A quill carries the wheel of an internal grinding spindle and is exchanged at the machine with two spanners, 25 mm across flats. Its seat is a 28 mm shaft nose: from the nose face a 15.000 mm bore runs 16 mm deep, its mouth coned out to 17 mm, followed by an M14 × 1.5 thread to 36 mm. The wheel is fixed to the tip by an M6 screw, is 30 mm when new and is used until worn to 16 mm, in bores 35 mm deep. At 22,000 rpm, anticlockwise seen from the wheel, the tip takes 100 N sideways and 50 N inward under flood coolant. Make 200 a year.

Deflection decides this part. The shank must clear a 16 mm wheel, so 12 mm leaves 2 mm all round. Over its 44 mm length, 100 N bends it 100 × 44³ / (3 × 206,000 × 1,018) = 0.014 mm. A cone 19 mm long then widens it to a 28 mm collar, with a 6 mm radius at the root.

Centring and pulling are kept apart. A 14.997 mm pilot locates, the collar face squares the quill on the nose, and the M14 × 1.5 tail stops at 33 mm, short of the thread's end. With this rotation a right-hand thread tightens under grinding torque.

Flats at 25 mm start 4 mm from the face and run out on the cone. The tip is tapped M6, 14 mm deep. 42CrMo4 bar is turned, milled, induction-hardened and ground between centres, which stay in both ends. An undercut behind the collar lets the wheel finish the pilot.

The part in FreeCAD (millimetres):

```python
"""Quill."""

import math

import FreeCAD as App
import Part
from FreeCAD import Vector

EDGE = 0.5  # chamfer on edges that are handled
RELIEF_W, RELIEF_H, RELIEF_RAMP = 2.5, 0.5, 1.5  # undercut for the grinding wheel at a shoulder
DRILL_POINT = 118
NOSE_D = 28
FLATS = 25
SOCKET_D = 15
CENTRE_D = 5
QUILL_L, COLLAR_L, QUILL_FLAT_FROM = 78, 15, 4
SHANK_D, CONE_L, CONE_R = 12, 19, 6
WHEEL_SCREW_D, WHEEL_PITCH, TIP_CENTRE_D = 6, 1, 7  # M6, for the wheel screw, behind a 60 degree centre
WHEEL_TAP_DEPTH, WHEEL_DRILL_DEPTH = 14, 18
PILOT_D, PILOT_L = SOCKET_D - 0.003, 14  # ground to a ring gauge, for 2 to 5 um of play
TAIL_D, TAIL_PITCH, TAIL_L = 14, 1.5, 33  # M14 x 1.5, tightened by the grinding torque
TAIL_RELIEF_D, TAIL_RELIEF_W = 11.7, 3


def section(*corners):
    """Line of a half section through the axis, from (diameter, z) corners."""
    return Part.makePolygon([Vector(d / 2, 0, z) for d, z in corners])


floor_d = PILOT_D - 2 * RELIEF_H
drill_d = WHEEL_SCREW_D - WHEEL_PITCH
point = drill_d / 2 / math.tan(math.radians(DRILL_POINT / 2))
slope = math.cos(math.radians(30))  # depth of a 60 degree centre per mm of diameter
tail_centre = (0, -TAIL_L + CENTRE_D * slope)

# tail and pilot, from the tail centre up to the undercut
tail = section(
    tail_centre,
    (CENTRE_D, -TAIL_L),
    (TAIL_D - 2 * TAIL_PITCH, -TAIL_L),
    (TAIL_D, -TAIL_L + TAIL_PITCH),
    (TAIL_D, -PILOT_L - TAIL_RELIEF_W),
    (TAIL_RELIEF_D, -PILOT_L - TAIL_RELIEF_W),
    (TAIL_RELIEF_D, -PILOT_L),
    (PILOT_D - 2 * EDGE, -PILOT_L),
    (PILOT_D, -PILOT_L + EDGE),
    (PILOT_D, -RELIEF_W),
    (floor_d, -RELIEF_W + RELIEF_RAMP),
    (floor_d, -RELIEF_H),
)
corner = Part.Arc(
    Vector(floor_d / 2, 0, -RELIEF_H),
    Vector(PILOT_D / 2 - RELIEF_H * math.sqrt(0.5), 0, -RELIEF_H + RELIEF_H * math.sqrt(0.5)),
    Vector(PILOT_D / 2, 0, 0),
).toShape()
# collar, cone and shank, then down the tapped hole and back along the axis
nose = section(
    (PILOT_D, 0),
    (NOSE_D - 2 * EDGE, 0),
    (NOSE_D, EDGE),
    (NOSE_D, COLLAR_L),
    (SHANK_D, COLLAR_L + CONE_L),
    (SHANK_D, QUILL_L - EDGE),
    (SHANK_D - 2 * EDGE, QUILL_L),
    (TIP_CENTRE_D, QUILL_L),
    (WHEEL_SCREW_D, QUILL_L - (TIP_CENTRE_D - WHEEL_SCREW_D) * slope),
    (WHEEL_SCREW_D, QUILL_L - WHEEL_TAP_DEPTH),
    (drill_d, QUILL_L - WHEEL_TAP_DEPTH),
    (drill_d, QUILL_L - WHEEL_DRILL_DEPTH),
    (0, QUILL_L - WHEEL_DRILL_DEPTH - point),
    tail_centre,
)
profile = Part.Wire(tail.Edges + [corner] + nose.Edges)
quill = Part.Face(profile).revolve(Vector(0, 0, 0), Vector(0, 0, 1), 360)

cone_end = [e for e in quill.Edges
            if isinstance(e.Curve, Part.Circle) and abs(e.CenterOfMass.z - COLLAR_L - CONE_L) < 1e-3]
quill = quill.makeFillet(CONE_R, cone_end)

# spanner flats, which run out on the cone
for x in (FLATS / 2, -FLATS / 2 - NOSE_D):
    quill = quill.cut(Part.makeBox(NOSE_D, 2 * NOSE_D, COLLAR_L + CONE_L, Vector(x, -NOSE_D, QUILL_FLAT_FROM)))

result = quill
Part.show(result)
```
